Two neighbouring AAA cells in a toy's battery bay point opposite ways and must be joined in series at one end. Datum: the bay's floor, midway between the two cells.

- Cell axes: 11.2 mm apart, 5.3 mm from the floor.
- One cell presents its plus tip through a gap 4.2 mm wide between ribs, whose faces lie 2.05 mm from the end wall. Reach the tip, but stay 0.5 mm behind those faces.
- The other cell meets a coil spring, 4.6 mm inside and 5.5 mm outside diameter, soldered to this part and centred by it. The spring stands in a gap 6.2 mm wide between ribs.
- Space behind the ribs: 0.5 to 0.9 mm from the end wall, 21.2 mm wide and 11 mm high.
- Two slots in the 1.5 mm floor, 4 × 0.9 mm, lie below the cell axes for holding it, 0.5 to 1.4 mm from the end wall. Beyond the floor, 10 mm is free for what passes them.
- Push-in assembly, no fasteners.
- Current up to 0.8 A; cell force up to 3.8 N.
- Volume: 90,000 a year.

One strip must conduct, spring and take solder. Phosphor bronze, 0.3 mm thick and nickel plated, does all three, and stamping forms the whole part in one tool.

The plate is 21 × 9 mm and spans both cells. Each cell has a dimple 0.75 mm high. On the plus side it brings the contact face to 0.5 + 0.3 + 0.75 = 1.55 mm from the wall, 0.5 mm behind the ribs. On the other side it sits inside the spring, but its 3.5 mm foot centres it only to (4.6 − 3.5) / 2 = 0.55 mm at best. Between its ribs the spring has (6.2 − 5.5) / 2 = 0.35 mm a side, and the plate's own play takes 0.1 mm of that, so with the dimple alone the spring can foul a rib by 0.3 mm. A soldering jig therefore holds the spring by its outside, within 0.2 mm of the dimple's axis. The solder then keeps it there, and at worst 0.35 − 0.1 − 0.2 = 0.05 mm stays free to the nearer rib. Equal dimples let the same part serve either way round.

Two tongues, 3.8 mm wide, pass the floor. From each a lance 6.5 mm long is cut free and bent out by 8.5°. The slot presses it back by about 0.37 mm, a strain of 1.5 × 0.3 × 0.37 / 6.5² = 0.4%, which hard strip stands. Beyond the floor it springs out and locks, with 0.15 mm to spare.

The model, in CadQuery:

```python
"""Cell bridge.

The origin lies midway between the tongues, at their free ends; y runs up to the bay's floor at TONGUE_L, and z from the plate's back towards the cells.
BAY_FLOOR and CELL_Z are heights in the whole toy, where the bay opens downward; only their difference counts here.
"""

import math
import cadquery as cq

BOX_WALL = 1.5
BAY_FLOOR = -16.6
CELL_PITCH = 11.2
CELL_Z = -21.9
STRIP = 0.3
CONTACT_H = 9
CONTACT_W = 9.8
DIMPLE_D, DIMPLE = 2, 0.75
TONGUE_W, TONGUE_ROOT, LANCE_W, LANCE_SLIT, LANCE_L, LANCE_R, LANCE_BEND = 3.8, 2.4, 1.4, 0.4, 6.5, 0.9, 8.5


def polar(radius, degrees):
    return cq.Vector(radius * math.cos(math.radians(degrees)), radius * math.sin(math.radians(degrees)))


LANCE_END = TONGUE_ROOT + LANCE_L + math.radians(LANCE_BEND) * (LANCE_R + STRIP / 2)
TONGUE_L = LANCE_END + 0.1 + BOX_WALL
DIMPLE_AT = TONGUE_L + BAY_FLOOR - CELL_Z
BRIDGE_ROWS = (-CELL_PITCH / 2, CELL_PITCH / 2)
rows = BRIDGE_ROWS

centre, way = cq.Vector(TONGUE_ROOT, STRIP + LANCE_R), polar(LANCE_L, LANCE_BEND)
outer, inner = [[centre + polar(r, a - 90) for a in (0, LANCE_BEND / 2, LANCE_BEND)] for r in (LANCE_R + STRIP, LANCE_R)]
top = DIMPLE_D / 2

window_h = LANCE_END + LANCE_SLIT + 0.5 - TONGUE_ROOT
part = (
    cq.Workplane("XY")
    .moveTo(0, TONGUE_L)
    .rect(rows[-1] - rows[0] + CONTACT_W, CONTACT_H, centered=(True, False))
    .extrude(STRIP)
    .pushPoints([(x, 0) for x in rows])
    .rect(TONGUE_W, TONGUE_L, centered=(True, False))
    .extrude(STRIP)
    .pushPoints([(x, TONGUE_ROOT - 0.5 + window_h / 2) for x in rows])
    .rect(LANCE_W + 2 * LANCE_SLIT, window_h)
    .cutThruAll()
)

lance = (
    cq.Workplane("YZ")
    .moveTo(TONGUE_ROOT - 0.5, 0)
    .lineTo(TONGUE_ROOT, 0)
    .threePointArc(outer[1], outer[2])
    .polyline([outer[2] + way, inner[2] + way, inner[2]], includeCurrent=True)
    .threePointArc(inner[1], inner[0])
    .lineTo(TONGUE_ROOT - 0.5, STRIP)
    .close()
    .extrude(LANCE_W / 2, both=True)
)
for x in rows:
    part = part.union(lance.translate((x, 0, 0)))

dimples = (
    cq.Workplane("XY")
    .pushPoints([(x, DIMPLE_AT) for x in rows])
    .eachpoint(cq.Solid.makeCone(top + DIMPLE, top, DIMPLE))
)
part = part.union(dimples.translate((0, 0, STRIP)))  # a jig centres the spring on this axis for soldering
part = part.cut(dimples)

result = part
```
